A machine fitter sets the end of an air slide's stroke with this screw, over 8 mm, from the front with a key. It runs in a bracket 13 mm thick, threaded M12 x 1.25 except for a 2.5 mm recess at the rear, and a thin nut, 4 mm thick, locks it at the front with 10 N m. Its rear end carries a push-in urethane button and must reach from 6 mm outside the bracket's rear face to 2 mm inside it. The button's stem is 5.2 mm across and 4.5 mm long, with a 5.8 mm barb that opens 2.5 mm below the head. Blows reach 1,200 N, indoors; yearly need 1,500.

The length adds up from the fully advanced position: 6 mm out at the rear, 13 mm of bracket, 4 mm of nut and 3 mm to spare make 26 mm. I turn and thread it from free-cutting steel and plate it with nickel.

The button wants a 5 mm hole with a wider space behind it. A 6 mm drill from the key end, stopping 2.5 mm short of the button's seat, makes that space, and the barb opens behind the shoulder it leaves. The same hole clears the way for the broached 6 mm key socket, 5 mm deep.

The bolt is hollow as a result. Inside the thread's root 58 mm² of steel remain, so a blow gives 1,200 / 58 = 21 MPa. The nut's clamping force, about 4.2 kN, gives some 72 MPa. Both ends have 0.9 mm chamfers to start the thread.

The model, in FreeCAD:

```python
"""Stop bolt. Origin: on the end that holds the bumper."""

import math
import FreeCAD as App
import Part
from FreeCAD import Vector

STOP_D = 12
DRILL_POINT = 140
LEAD = 0.3  # lead-in chamfer
STEM_HOLE = 5
STEM_L = 4.5
STEM_BARB_AT = 2.5
BARB_ROOM = 6
KEY_PLAY = 0.05
STOP_L = 26
STOP_KEY, STOP_KEY_DEPTH, STOP_LEAD = 6, 5, 0.9


def drilled(d, depth, mouth, direction):
    """A drilled hole from the point mouth, going along direction."""
    hole = Part.makeCylinder(d / 2, depth, mouth, direction)
    point = Part.makeCone(d / 2, 0, d / 2 / math.tan(math.radians(DRILL_POINT / 2)), mouth + direction * depth, direction)
    return hole.fuse(point)


def lead_in(d, mouth, direction, size=LEAD):
    """The chamfer at the mouth of a hole of diameter d."""
    return Part.makeCone(d / 2 + size, d / 2, size, mouth, direction)


def hex_socket(key, depth, z):
    """A key socket, sunk from the face at height z."""
    r = key / math.sqrt(3)
    corners = [Vector(r * math.cos(math.radians(60 * k)), r * math.sin(math.radians(60 * k)), z) for k in range(6)]
    return Part.Face(Part.makePolygon(corners + corners[:1])).extrude(Vector(0, 0, -depth))


UP, DOWN = Vector(0, 0, 1), Vector(0, 0, -1)
bottom, top = Vector(0, 0, 0), Vector(0, 0, STOP_L)

part = Part.makeCylinder(STOP_D / 2, STOP_L)
part = part.makeChamfer(STOP_LEAD, [e for e in part.Edges if isinstance(e.Curve, Part.Circle)])
part = part.cut(drilled(STEM_HOLE, STEM_L, bottom, UP))
part = part.cut(lead_in(STEM_HOLE, bottom, UP))
part = part.cut(drilled(BARB_ROOM, STOP_L - STEM_BARB_AT, top, DOWN))
part = part.cut(hex_socket(STOP_KEY + KEY_PLAY, STOP_KEY_DEPTH, STOP_L))

result = part.removeSplitter()
Part.show(result)
```
